Pilots judge which way a spraying aircraft points by a lamp at the end of each arm. This part closes the arm's end and lets the light out. It also takes knocks when the arms are folded and the aircraft is loaded. Datum: end face of the motor mount, on the arm's axis, x outward.

- The mount is a ring, 47 mm outside, with a bore of 40.06 mm that is free for the first 5 mm and more. A 2 mm slit runs along its whole underside, so that it can clamp the arm's tube, which ends 24 mm in from the end face.
- The joint is bonded and must keep out spray.
- A round lamp board, 33 mm across and 1.6 mm thick, lies with its back at x = 2 and its lamps facing outward. It has 2.4 mm holes at y = ±11 and goes in from the mount's side.
- Light must be visible from ahead and from the sides.
- Sun, rain, 0 to 40 °C, knocks.
- 3,600 a year.

It must be clear and survive knocks, so I choose polycarbonate, injection moulded. It has to be a UV-stabilised grade, since plain polycarbonate yellows and turns brittle in the sun. Sprays with solvents or strong alkali can craze it, so the lens is rinsed after work.

A spigot, 5 mm long, centres the lens in the mount. It tapers from 39.86 mm at the flange to 39.7 mm at its end, which leaves 0.1 to 0.18 mm all round for adhesive. A moulding of this size scatters by about 0.1 mm across, so a spigot of 40 mm, with only 0.06 mm of play in the bore, could jam before the flange seats. A 2 mm flange, 47 mm across like the mount, stops it at the right depth and covers the joint.

The adhesive closes the mount's slit only along the spigot. The other 19 mm, up to the arm's tube, would let spray in behind the lamp board. So they are filled from below with a neutral alkoxy silicone, which suits polycarbonate, once the mount is clamped.

Beyond the flange the wall goes on as a cap, about 2 mm thick, to x = 18. The wall is even, so it cools evenly, and light leaves through the sides as well as the front. Slight sink marks may show at the ribs, which are as thick as the wall, and at the posts' feet, where the plastic is 3.4 mm deep; they do a lamp no harm. The outer edge is bevelled, which also suits glancing knocks.

Two posts stand inside on the front wall, at y = ±11, and end at x = 3.6, where the board's front face lies. Their 1.8 mm holes take small tapping screws from the open side. Posts and holes taper so that the core pulls straight out.

Eight short ribs stand round the cap. Nothing hangs below the flange: a lug there, standing out 13.5 mm, would hold nothing, yet could catch. The gate is at the flange, away from the window.

The part in build123d (millimetres):

```python
"""Lamp lens. x runs outward from the rotor's axis, z up; the mount's end face, the brief's datum, lies at x = 52."""

from math import radians, tan
from build123d import *

END_TUBE_D = 40
MOUNT_X = (-34, 52)
MOUNT_D = 47
LAMP_BOARD_X, LAMP_BOARD_T, LAMP_SCREW_Y = 54, 1.6, 11
AHEAD = (1, 0, 0)
BACK = (-1, 0, 0)
ON_FLOOR = (Align.CENTER, Align.CENTER, Align.MIN)
SIGNS = (-1, 1)


def boss(at, along, d, length, mode=Mode.ADD, draft=0):
    with Locations(Plane(at, z_dir=along)):
        if draft:
            Cone(d / 2, d / 2 - length * tan(radians(draft)), length, align=ON_FLOOR, mode=mode)
        else:
            Cylinder(d / 2, length, align=ON_FLOOR, mode=mode)


def outline(points, radius=0):
    """A polygon with rounded corners; a third number gives a corner its own radius."""
    area = sum(a[0] * b[1] - b[0] * a[1] for a, b in zip(points, [*points[1:], points[0]]))
    with BuildSketch() as shape:
        Polygon(*[p[:2] for p in (points if area > 0 else points[::-1])], align=None)
        for x, y, *own in points:
            if r := (own or [radius])[0]:
                fillet(shape.vertices().sort_by_distance((x, y, 0))[0], r)
    return shape.sketch


def turned(profile, axis=Axis.Z, mode=Mode.ADD):
    """Revolves (radius, place along the axis) about x or z."""
    section = Plane.XZ * outline(profile) if axis == Axis.Z else outline([(s, r) for r, s in profile])
    revolve(section, axis, mode=mode)


LAMP_SPIGOT, LAMP_TIP, LAMP_WALL = 5, 70, 2
LAMP_POST_X = LAMP_BOARD_X + LAMP_BOARD_T


def lamp_room():
    bore, start, end = END_TUBE_D / 2 - LAMP_WALL, MOUNT_X[1] - LAMP_SPIGOT, LAMP_TIP - LAMP_WALL
    with BuildPart() as room:
        turned([(0, start), (bore, start), (bore - 0.5, end - 5), (bore - 5, end), (0, end)], Axis.X)
        for s in SIGNS:
            boss((end, s * LAMP_SCREW_Y, 0), BACK, 5.2, end - LAMP_POST_X, Mode.SUBTRACT, draft=1)
            boss((LAMP_POST_X, s * LAMP_SCREW_Y, 0), AHEAD, 1.8, 11, draft=0.6)
    return room.part


def lamp_body():
    """Its spigot leaves 0.1 to 0.18 all round for adhesive in the mount's bore of 40.06."""
    r, end = END_TUBE_D / 2, MOUNT_X[1]
    with BuildPart() as body:
        turned([(0, end - LAMP_SPIGOT), (r - 0.15, end - LAMP_SPIGOT), (r - 0.07, end), (MOUNT_D / 2, end), (MOUNT_D / 2 - 0.04, end + 2), (r, end + 2), (r - 0.4, LAMP_TIP - 6), (r - 6, LAMP_TIP), (0, LAMP_TIP)], Axis.X)
        with BuildSketch(Plane.YZ.offset(end + 2)):
            with PolarLocations(r + 1, 8, start_angle=22.5):
                Rectangle(4, 2)
        extrude(amount=9, taper=1.5)
    return body.part


body, room = lamp_body(), lamp_room()
with BuildPart() as lens:
    add(body)
    add(room, mode=Mode.SUBTRACT)

result = lens.part
```
